Beside a gas burner, a flame sensor stands in the flat well of a drip tray. This part keeps the sensor from turning and screens it from knocks and splashes that come from the front. Taking the sensor's axis as the datum, its M6 shank has two flats 4.6 mm apart, facing left and right, and a 9 mm collar above them that clamps down onto this part. The tray has a 4.5 mm hole 12 mm behind the axis. From the collar's seat the 3.5 mm thick tip rises 23 mm to the middle of its end, which lies 14 mm to the right and 7.6 mm forward, where the flame must reach it freely. Heat, salt water and cleaning are to be expected. 20,000 a year.

One angle of 0.8 mm steel does both jobs, stamped, bent and then enamelled against heat and water. The foot lies under the sensor's collar. Its slot is 5 mm wide, so the 4.6 mm flats can turn only a few degrees in it; the 0.4 mm of play leaves room for enamel. A 4.5 mm hole 12 mm further back takes an M4 screw, which stops the foot itself from turning.

The upright stands 10 mm in front of the sensor's axis and clears the collar by 4.7 mm. It is 32 mm high, about 6.5 mm above the top of the tip. Its width is 16 mm, 8 mm to each side, so the tip passes its right edge and stays open to the flame. The inner bend radius equals the sheet's thickness, and the free corners are rounded.

CAD program (CadQuery, mm):

```python
"""Thermocouple shield.

The origin is the middle of the upright's front face, level with the foot's underside;
x points right, y back and z up. The sensor's axis stands at x = 0, y = 10, and its collar seats at z = 0.8.
"""

import cadquery as cq

BRACKET_T, PROBE_HOLE, M4_HOLE = 0.8, 6.5, 4.5
PROBE_SLOT = (5, PROBE_HOLE, 1.2)
HOOD_FOOT = 28
HOOD_H = 32
HOOD_W = 16
HOOD_HOLES = ((0, 10), (0, 22))

# The bent sheet: a foot and an upright
body = (
    cq.Workplane("YZ")
    .polyline([
        (0, 0),
        (HOOD_FOOT, 0),
        (HOOD_FOOT, BRACKET_T),
        (BRACKET_T, BRACKET_T),
        (BRACKET_T, HOOD_H),
        (0, HOOD_H),
    ])
    .close()
    .extrude(HOOD_W / 2, both=True)
)
body = body.edges(cq.selectors.NearestToPointSelector((0, BRACKET_T, BRACKET_T))).fillet(BRACKET_T)
body = body.edges(cq.selectors.NearestToPointSelector((0, 0, 0))).fillet(2 * BRACKET_T)

# Rounded corners of the upright and the foot
body = body.edges("|Y and >Z and >X").fillet(5)
body = body.edges("|Y and >Z and <X").fillet(8)
body = body.edges("|Z and >Y").fillet(3)

# Probe slot and screw hole in the foot
slot_w, slot_h, slot_r = PROBE_SLOT
slot = (
    cq.Workplane("XY")
    .center(*HOOD_HOLES[0])
    .placeSketch(cq.Sketch().rect(slot_w, slot_h).vertices().fillet(slot_r))
    .extrude(BRACKET_T)
)
screw_hole = (
    cq.Workplane("XY")
    .center(*HOOD_HOLES[1])
    .circle(M4_HOLE / 2)
    .extrude(BRACKET_T)
)

result = body.cut(slot).cut(screw_hole)
```
